- Floor of a mobile robot's cabinet. It ties the chassis box below to the deck frame above. Datum: plate centre, x across, y along.
- Below: two 6 mm cross plates at y = ±134, 336 mm long, and two 6 mm long plates at x = ±165. They must locate themselves before welding.
- Four 6 mm cover lugs rise at x = ±285.5, y = ±133. Their outer faces touch the covers.
- Above: four posts at (±272, ±206), each pressing down with up to 350 N. A cross member, 60 mm wide, lies on the plate between the posts of each pair.
- A 23 kg battery, 330 x 200 mm, in a tray 206 mm wide in y, held by four M5 screws at (186, ±40) and (-186, ±40).
- Cables rise close beside the tray, within x = ±100.
- The covers' inside is 577 x 857 mm, with corners of 38.5 mm radius.
- 120 a year.

The posts and cross members stand outside the chassis box, so the plate works as a short cantilever. At the cross plate's outer face, each pair of posts gives a moment of 700 N × 69 mm = 48 N m. Over the 288 mm left between the tab slots, 5 mm of S235 sees about 40 MPa on average. It is higher near the posts, but this steel yields only at 235 MPa.

The plate is laser-cut, 575 x 855 mm, and clears the covers by 1 mm all round. Slots of 24.2 x 6.2 mm take the tabs of the plates below, so the frame plugs together before it is welded. The cover lugs sit in notches that are open at the edge, because they must reach past it to the covers.

Two openings of 200 x 22 mm start 4 mm outside the tray and pass the cables. The 260 x 140 mm opening under the tray takes out 1.4 kg. The battery's ends still rest above the long plates. The four M5 threads are cut in the plate itself, and the cut edges are broken by 0.5 mm.

CAD program (CadQuery, mm):

```python
"""Mid plate. The ceiling of the scanner slot, and the floor of the cabinet."""

import cadquery as cq

EDGE_MILLED = 0.5  # the break on cut edges
WIDTH, LENGTH, CORNER, SKIN = 580, 860, 40, 1.5
INNER_X, INNER_Y = WIDTH / 2 - SKIN, LENGTH / 2 - SKIN
PLAN = (2 * INNER_X - 2, 2 * INNER_Y - 2, CORNER - SKIN - 1)  # of the plates inside the covers
LOWER_SEAM = 133
MID_T, WEB_T = 5, 6
CORE_X = 168
CORE_Y = 137
TENON_W, TENON_PLAY = 24, 0.2  # the plates plug together before they are welded
TENON_BULKHEAD, TENON_WEB = 140, 95
CABLE_GAP_W, CABLE_GAP_Y, CABLE_GAP_D = 200, CORE_Y - WEB_T - 2, 22
TRAY_SCREW, TRAY_M = (186, 40), 5


def rounded(places, width, length, corner):
    """Upright blocks with rounded corners, as thick as the plate."""
    return (
        cq.Workplane("XY")
        .pushPoints(places)
        .rect(width, length)
        .extrude(MID_T)
        .edges("|Z")
        .fillet(corner)
    )


def mortises(x, y, width, length):
    """Four slots, at x and y either side of the middle."""
    return (
        cq.Workplane("XY")
        .rarray(2 * x, 2 * y, 2, 2)
        .rect(width, length)
        .extrude(MID_T)
    )


slot_w, slot_t = TENON_W + TENON_PLAY, WEB_T + TENON_PLAY
gap_y = CABLE_GAP_Y - CABLE_GAP_D / 2

plate = (
    rounded([(0, 0)], *PLAN)
    .cut(rounded([(0, 0)], 260, 140, 15))
    .cut(rounded([(0, -gap_y), (0, gap_y)], CABLE_GAP_W, CABLE_GAP_D, 5))  # cables pass beside the battery
    .cut(rounded([(-235, 0), (235, 0)], 70, 190, 15))
    .cut(mortises(TENON_BULKHEAD, CORE_Y - WEB_T / 2, slot_w, slot_t))
    .cut(mortises(CORE_X - WEB_T / 2, TENON_WEB, slot_t, slot_w))
    .cut(mortises(INNER_X - WEB_T / 2, LOWER_SEAM, slot_t, slot_w))  # open at the plate's long sides
)

# the screw holes are too small to get a break
plate = plate.faces("|Z").edges().chamfer(EDGE_MILLED)
result = (
    plate.faces(">Z")
    .workplane(origin=(0, 0, MID_T))
    .rarray(2 * TRAY_SCREW[0], 2 * TRAY_SCREW[1], 2, 2)
    .hole(TRAY_M)
)
```
